- Needed: a guard that holds the magnets of a servo rotor should their adhesive fail, and keeps chips out of the air gap.
- Datum: the rotor's axis and the middle of its magnets.
- Twenty magnets in two rows, 42 long in all, 25.6 across their crowns, with chamfered ends. Each weighs 2.4 g, with its centre at radius 11.5.
- At each end of the magnets sits a ring, 25 in diameter and 2 long.
- Around it all is the stator's bore of 26.7, which needs at least 0.3 mm of running clearance.
- Up to 6,000 rpm, magnets up to 100 °C.
- The guard must not carry flux from pole to pole.
- 100,000 a year.

Every tenth of a millimetre here widens the magnetic gap, so the wall should be as thin as can be handled. At 6,000 rpm each magnet pulls outward with 0.0024 x 0.0115 x 628² = 11 N. All twenty make a hoop force of 35 N, and a 0.15 wall over 42 mm has 6.3 mm² to carry it: 5.5 MPa. Strength doesn't set the wall.

I cut it from thin drawn tube in 304 stainless, ordered fully annealed after the last draw. Cold drawing leaves 304 partly magnetic; the anneal makes it practically non-magnetic again. Plain steel would short neighbouring poles.

At 26.0 outside it clears the stator by 0.35. The 25.7 bore leaves 0.05 a side for adhesive over the crowns. It is 44 long and so reaches 1 mm over each end ring. Those rings are smaller than the magnets, so the sleeve meets the magnets' chamfers first and rides up on them.

The part in build123d (millimetres):

```python
"""Magnet sleeve."""

from build123d import *

SLEEVE_D, SLEEVE_T, SLEEVE_L = 26, 0.15, 44


def section(*points):
    """Half section through (radius, z) points, to be revolved about Z."""
    with BuildSketch(Plane.XZ) as half:
        Polygon(*points, align=None)
    return half.sketch


def ring_section(bore, outside, z0, z1):
    return section((bore / 2, z0), (outside / 2, z0), (outside / 2, z1), (bore / 2, z1))


with BuildPart() as sleeve:
    revolve(ring_section(SLEEVE_D - 2 * SLEEVE_T, SLEEVE_D, -SLEEVE_L / 2, SLEEVE_L / 2))

result = sleeve.part
```
